In a hardening furnace, a loose steel air box slides on low brick walls as it grows with heat. Two identical upright pins, one in its front third and one near its rear, keep it in place.

Heights are from the foot of the brick walls, on which the pins stand:

- Each pin stands in a fired brick 46 high, in a through hole of 17.
- The box's skid lies at 46 to 48. At the rear it has a round hole of 17, with a collar of the same bore up to 58. At the front it has a slot 17 wide and 37 long, along the box.
- A removable floor plate lies above, its underside at 96.
- The loaded box drags on the rear pin with up to 960 N, sideways, between 46 and 58.
- Surroundings reach 850 °C, in air.
- With the floor plate out, the pins must lift out by hand, also after years of heat.
- Yearly need: 120.

A plain length of round bar in stainless 310 is enough: it resists scaling at 850 °C, and sawing it off is the only real work.

The diameter is 16, in holes of 17. From cold to 850 °C the steel grows by 16 x 17e-6 x 830 = 0.23 mm, so a tight pin would split the fired brick. The remaining play leaves room for scale, and the pin can still be lifted out. At the rear, the drag acts 6 above the brick and bends the pin: 960 x 6/(0.098 x 16³) = 14 MPa, which the hot steel bears while the box moves.

The length is 95. The top then ends 1 below the floor plate, so a pin that stands 46 deep in its brick cannot work its way out while the plate is in. It also rises 37 above the collar, which gives fingers or pliers a hold. The front pin is the same, because its slot does the sliding. Both ends have a 0.5 chamfer to enter the holes.

CAD program (FreeCAD, mm):

```python
"""Air box pin."""

import FreeCAD as App
import Part
from FreeCAD import Vector

BREAK = 0.5  # chamfer on turned ends
BODY_Z0 = 630
FRAME_T = 3
IN_Z0 = BODY_Z0 + FRAME_T
BRICK_T = 50
BACKING = 65
ROOM_Z0 = IN_Z0 + BACKING + BRICK_T
HEARTH_Z = 844
BOX_PIN_D = 16
BOX_PIN_L = HEARTH_Z - ROOM_Z0 - 1
d = BOX_PIN_D
length = BOX_PIN_L

round_part = Part.makeCylinder(d / 2, length)
ends = [e for e in round_part.Edges if isinstance(e.Curve, Part.Circle)]
result = round_part.makeChamfer(BREAK, ends)
Part.show(result)
```
